When the battery of a leg orthosis is flat, the wearer must free the knee by hand. Design the control for it. Datum: the outer face of the cap that it goes through, measured inward.
- Cap: 5 mm bore. A round well in the outer face, 16.6 across and 0.65 deep. In its middle a seat for the return spring, 7 across and down to 3.4.
- Two crossed grooves inside the cap hold a 2 x 8 mm cross pin; its centre is at 5.9 when the control is out. There a 2.4 mm hole in the cap's side lets the pin be pressed into the stem. Pressed 2.5 mm and turned 90 degrees, the pin stays 1.5 further in.
- The valve's push pin ends at 8.5. It must not be touched when the control is out, and must be pushed at least 0.5 when it is latched.
- Return spring: 6.4 mm outside, round the stem.
- Worked through trousers or with cold fingers, with about 5 N. Sweat and rain.
- 300 a year.

Press, turn and push all happen on one axis, so this is a stem with a knob in one piece, turned from 7075, with the grip milled afterwards.

The stem is 4.94 mm, for 0.06 of play in the cap, and ends 7.8 mm inside. That leaves 0.7 mm to the valve's push pin at rest. Latched 1.5 mm in, it pushes the pin 0.8. A 1.98 mm cross hole takes the 2 mm pin as a press fit.

The round head is 16 mm across and 1.5 thick. It goes into the cap's well for the last of the 2.5 mm stroke, and its underside holds the return spring.

A smooth disc can't be turned through cloth, so a wing 19 mm long, 6 wide and 3.5 high lies across it. Fingers find it, and its direction shows whether the knee is free. The wing's ends slope down so that trousers don't catch.

Bare 7075 doesn't stand up to sweat and rain: it pits, and the stem can then bind in the cap. So the part is anodised, 0.01 mm thick, and sealed. Half of that grows outward, so the stem is turned to 4.93 mm and comes to its 4.94; the cross hole is reamed to 1.98 mm afterwards. The model has the finished sizes.

The model, in CadQuery:

```python
"""Selector. Z points inward, with its zero on the cap's inner face; the cap's outer face is at Z = -19.5."""

import cadquery as cq

PRESS = 0.02
TAIL_CAP_L = 19.5
COIL_FROM = -9
ARMATURE_OUT = 2
STEM_GAP = 0.7
STEM_D, KNOB_D, KNOB_GAP, KNOB_T, WING_H, WING_R, WING_W = 5, 16, 2.5, 1.5, 3.5, 9.5, 6
KNOB_WELL = (KNOB_D + 0.6, 0.65)  # the pressed knob dips into the cap, 0.5 beyond the ridge between the grooves
STEM_TOP = COIL_FROM - ARMATURE_OUT - STEM_GAP
STEM_PLAY, WING_ANGLE, WING_STEP, WING_TAPER = 0.06, 135, 0.4, (6, 1.8)
BAYONET_AT = -13.6
BAYONET_D = 2


def turned_from(*profile):
    """A round piece about Z, from the (radius, height) corners of its half section."""
    return cq.Workplane("XZ").polyline(profile).close().revolve(360, (0, 0), (0, 1))


KNOB_AT = -TAIL_CAP_L + KNOB_WELL[1] - KNOB_GAP

# Finished sizes: the stem is turned 0.01 thinner, and anodising brings it to size; the cross hole is reamed after that
stem, under = (STEM_D - STEM_PLAY) / 2, KNOB_AT - KNOB_T
selector = turned_from(
    (0, STEM_TOP),
    (stem - 0.4, STEM_TOP),
    (stem, STEM_TOP - 0.4),
    (stem, KNOB_AT),
    (KNOB_D / 2, KNOB_AT),
    (KNOB_D / 2, under),
    (0, under),
)
wing = (
    cq.Workplane("XY", origin=(0, 0, under))
    .slot2D(2 * WING_R, WING_W, WING_ANGLE)
    .extrude(-WING_H)
)
taper = turned_from(
    (WING_R + 1 - WING_TAPER[0], under - WING_H),
    (WING_R + 1, under - WING_H),
    (WING_R + 1, under - WING_H + WING_TAPER[1]),
)
step = (
    cq.Workplane("XY", origin=(0, 0, under - WING_STEP))
    .circle(3 * WING_R / 2)
    .circle(KNOB_D / 2)
    .extrude(WING_STEP)
)
cross_hole = (
    cq.Workplane("XZ", origin=(0, 0, BAYONET_AT))
    .circle((BAYONET_D - PRESS) / 2)
    .extrude(5, both=True)
)

result = selector.union(wing).cut(taper).cut(step).cut(cross_hole)
```
